Between a servo's motor and gears lies one plate that locates both. Datum: case centre, z from the product's base, mm.

- Outline 40.4 × 20, R1.3, z 20.1 to 23.4. Housing walls: 1 thick above, 1.2 below, where the housing is solid round the motor, bore Ø17.05. Screws Ø2 pass at (±17.7, ±7.5).
- x −10: bearing bore Ø6, z 25.2 to 27.7, 141 N; its outer ring turns in a gear's Ø12.4 skirt, from z 25.2. Sensor below: body 9 × 9, R1, spigot Ø4.5 × 0.8, Ø3 shaft up through the bearing, 1.7 screws at y ±6.3 reaching z 24.3, Ø1 pip at (−13.2, −3.2).
- x 1: Ø2 pin from z 20.7; Ø4 bush, z 21.4 to 23.4. A Ø14.8 gear, z 23.5 to 24.6, enters from −y.
- x 9.7: Ø17 motor, face z 20.1, nose Ø6 × 1, M1.6 × 4 screws at y ±6, Ø1.5 keying hole at x 15.2, pinion Ø3.8 to z 24.9.
- x 10: Ø1.5 pin from z 26.7, under 15 N. A gear bell, bore Ø9.2, covers z 25.2 to 29.1; its pinion starts at z 29.
- Circuit board: top z 4.5, Ø1.8 hole at (−4.4, −5.2).
- Axes within 0.04. Yearly: 50,000.

All four axes need their seats in one piece, so this is a single moulding in PA6-GF30 with a 1.5 mm floor.

The bearing sits on a hollow post with a shoulder for thrust. Its weakest section, Ø6.85 with a 3.3 mm bore, lies 3.5 mm below the load: 141 × 3.5 / 30 = 16 MPa, well within the material.

The second pin stands over the motor pinion, so a bridge 1.2 mm thick spans it from z 25.2. It is open toward x 1, where the first gear slides in, and the upper lip is interrupted for the same reason. At Ø7.9 the bridge leaves the bell free to turn round it.

A Ø1.3 peg enters the motor's keying hole, so the motor fits one way round. A slender post reaches down to the board and ends in a 1.5 mm pin. Lips locate the housing above. The one below is centred by the motor in its bore, and lips toward the sensor's end keep it from turning. The 0.04 mm position is tight for moulding, so core pins are corrected after first shots.

The model, in build123d:

```python
"""Gear deck."""

from functools import cache
from math import atan, degrees, radians, tan
from typing import NamedTuple
from build123d import *

CASE_L, CASE_W, CORNER_R = 40.4, 20, 1.3
DECK_Z = 20.1
COVER_Z = 23.4
DRAFT, LEAD_IN = 0.6, 0.3
SCREW_X, SCREW_Y = 17.7, 7.5
SCREW_HOLE_D = 2.2
POST_R = 1.8  # the upper housing's corner posts round the case screws; the deck's own have MIDDLE_POST_R
LIP_T, LIP_H, LIP_PLAY, MIDDLE_PLAY = 0.8, 0.9, 0.05, 0.15  # locating lips, with more play in the housing below


class Gear(NamedTuple):
    module: float
    teeth: int
    shift: float
    z0: float
    z1: float
    backlash: float  # taken off the thickness of its teeth
    root_r: float = 0  # fillet at the roots of moulded teeth; cut teeth get theirs from the hob

    @property
    def width(self):
        return self.z1 - self.z0

    @property
    def pitch_d(self):
        return self.module * self.teeth

    @property
    def tip_d(self):  # a pinion's tips are shortened to keep their land
        return self.pitch_d + 2 * self.module * (1 + self.shift - (0.1 if self.shift > 0 else 0))

    @property
    def root_d(self):
        return self.pitch_d - 2 * self.module * (1.25 - self.shift)


SHIFT = 0.4
BACKLASH, CLOSE_BACKLASH, MOULDED_BACKLASH = 0.03, 0.015, 0.025  # the last two meshes run close; with the pins' play the output has just under 1 deg
MOTOR_PINION = Gear(0.3, 10, SHIFT, 22.4, 24.9, BACKLASH)
WHEEL_1 = Gear(0.3, 48, -SHIFT, 23.5, 24.6, BACKLASH)
PINION_1 = Gear(0.3, 12, SHIFT, WHEEL_1.z0, 26.8, BACKLASH)
PINION_2 = Gear(0.3, 12, SHIFT, 29, 32.9, CLOSE_BACKLASH)
WHEEL_3 = Gear(0.3, 48, -SHIFT, 31, 32.8, CLOSE_BACKLASH)
PINION_3 = Gear(0.4, 13, SHIFT, 26.9, PINION_2.z1, CLOSE_BACKLASH)
OUTPUT_GEAR = Gear(0.4, 42, -SHIFT, 27, 30.4, MOULDED_BACKLASH, root_r=0.12)
END_PLAY = 0.1
BRIDGE_PLAY = 0.2
OUTPUT_X = -10
PIN_1_X = OUTPUT_X + (OUTPUT_GEAR.pitch_d + PINION_3.pitch_d) / 2
PIN_2_X = PIN_1_X + (WHEEL_3.pitch_d + PINION_2.pitch_d) / 2
MOTOR_X = PIN_1_X + (WHEEL_1.pitch_d + MOTOR_PINION.pitch_d) / 2
PIN_1_D, PIN_1_L, PIN_2_D, PIN_2_L, PIN_TOP_Z = 2, 14, 1.5, 8, 34.7  # needle rollers, 0 to 0.002 under size
BUSH_L, BUSH_WALL, BUSH_PROUD, BUSH_TIGHT, BUSH_BOSS_WALL = 2, 1, 0.3, 0.03, 1.1  # a knurl grips the seat
LOWER_BUSH_Z = PINION_1.z0 - END_PLAY - BUSH_L
BEARING_BORE = 6
BEARING_W = 2.5
LOWER_BEARING_Z = 25.2
SPIGOT_D = BEARING_BORE - 0.02
SHOULDER_D = 6.8
COVER_WALL = 1
GEAR_ROOM = 0.25
WEB_T = 0.9
DECK_FLOOR_Z = 21.6
SEAT_FOOT_D, REGISTER_PLAY = 8.4, 0.02  # foot of the lower bearing's post; play of the motor's nose
BRIDGE_Z, BRIDGE_T, BRIDGE_D, BRIDGE_HEAD_D, SHUT_OFF = 25.2, 1.2, 7.9, 4.2, 3.5
POT_BOSS_D, POT_BOSS_Z, POT_PILOT_D = 3.6, 24.7, 1.35
BOARD_POST, BOARD_POST_D, BOARD_PIN_D, BOARD_PIN_L = (-4.4, -5.2), 3, 1.5, 1.3  # it locates the board, one way up only
MIDDLE_WALL = 1.2
MIDDLE_POST_R = 2.2
MIDDLE_FILLET = 0.8
MOTOR_NOSE_D = 6
MOTOR_SCREW_Y = 6
MOTOR_SCREW_D = 1.6
MOTOR_PEG_X, MOTOR_PEG_D, MOTOR_PEG_L, PEG_PLAY = 5.5, 1.3, 1, 0.2  # a peg of the deck in the can's third hole fixes the polarity
POT_W = 9
POT_SPIGOT_D = 4.5
POT_SPIGOT_H = 0.8
POT_SHAFT_D = 3
POT_SCREW_Y = 6.3
POT_PIP, POT_PIP_D, POT_PIP_H = (-3.2, -3.2), 1, 0.6  # it fits the deck one way round only
BOARD_T = 1
BOARD_Z = 3.5
UP = (Align.CENTER, Align.CENTER, Align.MIN)
DOWN = (Align.CENTER, Align.CENTER, Align.MAX)
CORNERS = [(sx * SCREW_X, sy * SCREW_Y) for sx in (-1, 1) for sy in (-1, 1)]


def level(z, x=0):
    return Plane.XY.offset(z).shift_origin((x, 0, z))


def slope(angle):
    return tan(radians(angle))


def outline(inset=0, post_r=0, blend=0.4):
    """The case in plan, or the room inside a wall of that inset, less its corner posts."""
    with BuildSketch() as plan:
        if not post_r:
            RectangleRounded(CASE_L - 2 * inset, CASE_W - 2 * inset, max(CORNER_R - inset, blend))
        else:
            Rectangle(CASE_L - 2 * inset, CASE_W - 2 * inset)
            with Locations(*[(x + post_r * x / SCREW_X, y + post_r * y / SCREW_Y) for x, y in CORNERS]):
                RectangleRounded(4 * post_r, 4 * post_r, post_r, mode=Mode.SUBTRACT)
            fillet([v for v in plan.vertices() if abs(v.X) > CASE_L / 2 - inset - 0.01 or abs(v.Y) > CASE_W / 2 - inset - 0.01], blend)
    return plan.sketch


def drafted(z0, z1, inset=0, post_r=0):
    """The case's outline or room as a solid that narrows from z0 toward z1."""
    lean = abs(z1 - z0) * slope(DRAFT)
    return loft([level(z0) * outline(inset, post_r), level(z1) * outline(inset + lean, post_r and post_r + lean)], ruled=True, mode=Mode.PRIVATE)


def peg(x, y, d, z0, z1, draft=DRAFT, mode=Mode.ADD):
    """A round boss or cored hole of diameter d at z0, which narrows toward z1."""
    radii = (d / 2, d / 2 - abs(z1 - z0) * slope(draft))
    with Locations((x, y, min(z0, z1))):
        Cone(*(radii if z1 > z0 else radii[::-1]), abs(z1 - z0), align=UP, mode=mode)


def lead_in(x, y, d, z, way, depth=LEAD_IN, mode=Mode.SUBTRACT):
    """The chamfered mouth, at z, of a hole of diameter d that runs up (way 1) or down (-1) from there."""
    peg(x, y, d + 2 * depth, z, z + way * depth, 45, mode)


def bush_seat(x, pin_d, z, way, mode):
    """The blind seat of a pin's bush, with its mouth at z."""
    d = pin_d + 2 * BUSH_WALL - BUSH_TIGHT
    with Locations((x, 0, z)):
        Cylinder(d / 2, BUSH_L - BUSH_PROUD, align=UP if way > 0 else DOWN, mode=mode)
    peg(x, 0, d + LEAD_IN, z, z + way * LEAD_IN, degrees(atan(0.5)), mode)


def bush_boss_d(pin_d):
    return pin_d + 2 * (BUSH_WALL + BUSH_BOSS_WALL)


def deck_cores():
    """The holes that are cored from the underside of the deck."""
    nose_d, spigot_d = MOTOR_NOSE_D + REGISTER_PLAY, POT_SPIGOT_D + LIP_PLAY
    with BuildPart() as cores:
        for x, y in CORNERS:
            peg(x, y, SCREW_HOLE_D + 0.1, DECK_Z, COVER_Z)
        for side in (-1, 1):
            peg(OUTPUT_X, side * POT_SCREW_Y, POT_PILOT_D + 0.05, DECK_Z, POT_BOSS_Z)
            peg(MOTOR_X, side * MOTOR_SCREW_Y, MOTOR_SCREW_D + 0.3, DECK_Z, DECK_FLOOR_Z, 0.01)
        peg(OUTPUT_X, 0, POT_SHAFT_D + 0.4, DECK_Z, LOWER_BEARING_Z + BEARING_W)
        peg(OUTPUT_X + POT_PIP[0], POT_PIP[1], POT_PIP_D + PEG_PLAY, DECK_Z, DECK_Z + POT_PIP_H + END_PLAY)
        for x, d, depth in ((OUTPUT_X, spigot_d, POT_SPIGOT_H + END_PLAY), (MOTOR_X, nose_d, DECK_FLOOR_Z - DECK_Z)):
            with Locations((x, 0, DECK_Z)):
                Cylinder(d / 2, depth, align=UP)
            lead_in(x, 0, d, DECK_Z, 1, mode=Mode.ADD)
        peg(MOTOR_X, 0, nose_d, DECK_FLOOR_Z, BRIDGE_Z, SHUT_OFF)
    return cores.part


def lips(z, way, inset, end_xs, spans):
    """Lengths of locating lip that stand up (way 1) or hang (-1) from z: at the given ends, and between pairs of x along both sides."""
    x, y = CASE_L / 2 - inset - LIP_T / 2, CASE_W / 2 - inset - LIP_T / 2
    with BuildPart() as lip:
        with BuildSketch(level(z)):
            for end in end_xs:
                with Locations((end * x, 0)):
                    Rectangle(LIP_T, 2 * (SCREW_Y - MIDDLE_POST_R - MIDDLE_FILLET))
            for x0, x1 in spans:
                with Locations(((x0 + x1) / 2, y), ((x0 + x1) / 2, -y)):
                    Rectangle(x1 - x0, LIP_T)
        extrude(amount=way * LIP_H)
        tips = lip.edges().group_by(Axis.Z)[-1 if way > 0 else 0]
        chamfer([e for e in tips if abs(e.center().X) > x + LIP_T / 4 or abs(e.center().Y) > y + LIP_T / 4], LEAD_IN)
    return lip.part


@cache
def make_gear_deck():
    lip_inset, lip_end = COVER_WALL + LIP_PLAY, SCREW_X - POST_R - MIDDLE_FILLET
    lane = WHEEL_1.tip_d / 2 + GEAR_ROOM  # gear 1 slides in sideways, so this lane stays free above the seam
    boss_z, head_z, board_top = LOWER_BUSH_Z + BUSH_L - BUSH_PROUD, PINION_2.z0 - BRIDGE_PLAY, BOARD_Z + BOARD_T
    with BuildPart() as deck:
        add(drafted(DECK_Z, COVER_Z))
        extrude(level(COVER_Z) * outline(lip_inset + LIP_T, MIDDLE_POST_R, 0.3), DECK_FLOOR_Z - COVER_Z, dir=(0, 0, 1), mode=Mode.SUBTRACT)
        add(lips(COVER_Z, 1, lip_inset, (-1, 1), [(-lip_end, PIN_1_X - lane), (PIN_1_X + lane, lip_end)]))
        add(lips(DECK_Z, -1, MIDDLE_WALL + MIDDLE_PLAY, (-1,), [(OUTPUT_X + POT_W / 2, PIN_1_X)]))
        with BuildPart() as post:  # hollow post of the lower bearing; its shoulder takes the thrust on the shaft
            peg(OUTPUT_X, 0, SHOULDER_D + 0.08, DECK_FLOOR_Z, LOWER_BEARING_Z)
            peg(OUTPUT_X, 0, SEAT_FOOT_D, DECK_FLOOR_Z, boss_z, 30)
            with Locations((OUTPUT_X, 0, LOWER_BEARING_Z)):
                Cylinder(SPIGOT_D / 2, BEARING_W, align=UP)
            chamfer(post.edges().group_by(Axis.Z)[-1], LEAD_IN)
        for side in (-1, 1):  # bosses of the potentiometer's screws
            peg(OUTPUT_X, side * POT_SCREW_Y, POT_BOSS_D, DECK_FLOOR_Z, POT_BOSS_Z)
            with Locations((OUTPUT_X, side * (POT_SCREW_Y + POT_BOSS_D / 3), DECK_FLOOR_Z)):
                Box(POT_BOSS_D - 0.4, POT_BOSS_D / 2, COVER_Z + LIP_H - LEAD_IN - DECK_FLOOR_Z, align=UP)
        with Locations((OUTPUT_X, 0, DECK_FLOOR_Z)):
            Box(WEB_T, 2 * POT_SCREW_Y, COVER_Z + LIP_H - DECK_FLOOR_Z, align=UP)
        peg(PIN_1_X, 0, bush_boss_d(PIN_1_D), DECK_FLOOR_Z, boss_z)
        with BuildPart():  # bridge over the motor pinion, open toward gear 1
            peg(MOTOR_X, 0, BRIDGE_D, DECK_FLOOR_Z, BRIDGE_Z + BRIDGE_T)
            split(bisect_by=Plane(origin=(PIN_1_X + lane, 0, DECK_FLOOR_Z), z_dir=(1, 0, -slope(DRAFT))))
            peg(PIN_2_X, 0, BRIDGE_HEAD_D, BRIDGE_Z, head_z)
        peg(*BOARD_POST, BOARD_POST_D, DECK_Z, board_top)
        with BuildPart() as pegs:  # into the board and into the motor's face
            peg(*BOARD_POST, BOARD_PIN_D, board_top, board_top - BOARD_PIN_L)
            peg(MOTOR_X + MOTOR_PEG_X, 0, MOTOR_PEG_D, DECK_Z, DECK_Z - MOTOR_PEG_L)
            chamfer([solid.edges().sort_by(Axis.Z)[0] for solid in pegs.solids()], LEAD_IN)
        add(deck_cores(), mode=Mode.SUBTRACT)
        bush_seat(PIN_1_X, PIN_1_D, boss_z, -1, Mode.SUBTRACT)
        with Locations((PIN_1_X, 0, PIN_TOP_Z - PIN_1_L)):
            Cylinder(PIN_1_D / 2 + END_PLAY, BUSH_L, align=UP, mode=Mode.SUBTRACT)
        with Locations((PIN_2_X, 0, PIN_TOP_Z - PIN_2_L)):
            Cylinder(PIN_2_D / 2, PIN_2_L, align=UP, mode=Mode.SUBTRACT)
        lead_in(PIN_2_X, 0, PIN_2_D, head_z, -1)
    return deck.part


result = make_gear_deck()
```
